Each drive wheel of a parking robot has twelve free-turning barrel rollers, and each roller needs a core that joins its polyurethane tread to its bearings; that makes 4,800 cores a year. The tread, 46 long and 31 across its middle, is moulded on to the core in a tool that must grip and seal on bare metal at both ends; inside, a sealed needle bearing 12 outside and 12 long sits at each end on a fixed 8 mm pin. The roller turns between two 1 mm thrust washers in a pocket 50.4 long, and one roller at a time carries the wheel's load of about 1 kN.

The core is a plain tube turned from C45: 16 outside, 12 inside and 48 long. The length leaves 0.4 mm of end play between the washers, and 1 mm of bare steel beyond the tread at each end for the mould to close on.

One straight bore serves both bearings, so it is reamed in a single pass and the seats are in line. At 4,800 a year this also keeps the lathe cycle short.

The 2 mm wall is ample. With 1 kN in the middle and the bearings' centres 36 mm apart, the bending stress is 9 N m / 275 mm³ = 33 MPa. A thinner core leaves more room for polyurethane, which is 7.5 mm thick at the middle. The outside is knurled and primed for the bond, and the edges are broken by 0.3 mm.

CAD program (OpenSCAD, mm):

```openscad
// Roller core. Knurled and primed under the tread; the mould holds it by its bare ends.

$fn = 96;

CORE_D = 16;
CORE_L = 48;
NEEDLE_BEARING = [8, 12, 12];

// Profile of a ring with broken edges.
function sleeve(outside, bore, length, edge = 0.5) =
    let (a = bore / 2, b = outside / 2)
    [
        [a + edge, 0], [b - edge, 0], [b, edge], [b, length - edge],
        [b - edge, length], [a + edge, length], [a, length - edge], [a, edge]
    ];

translate([0, 0, -CORE_L / 2])
    rotate_extrude()
        polygon(sleeve(CORE_D, NEEDLE_BEARING[1], CORE_L, 0.3));
```
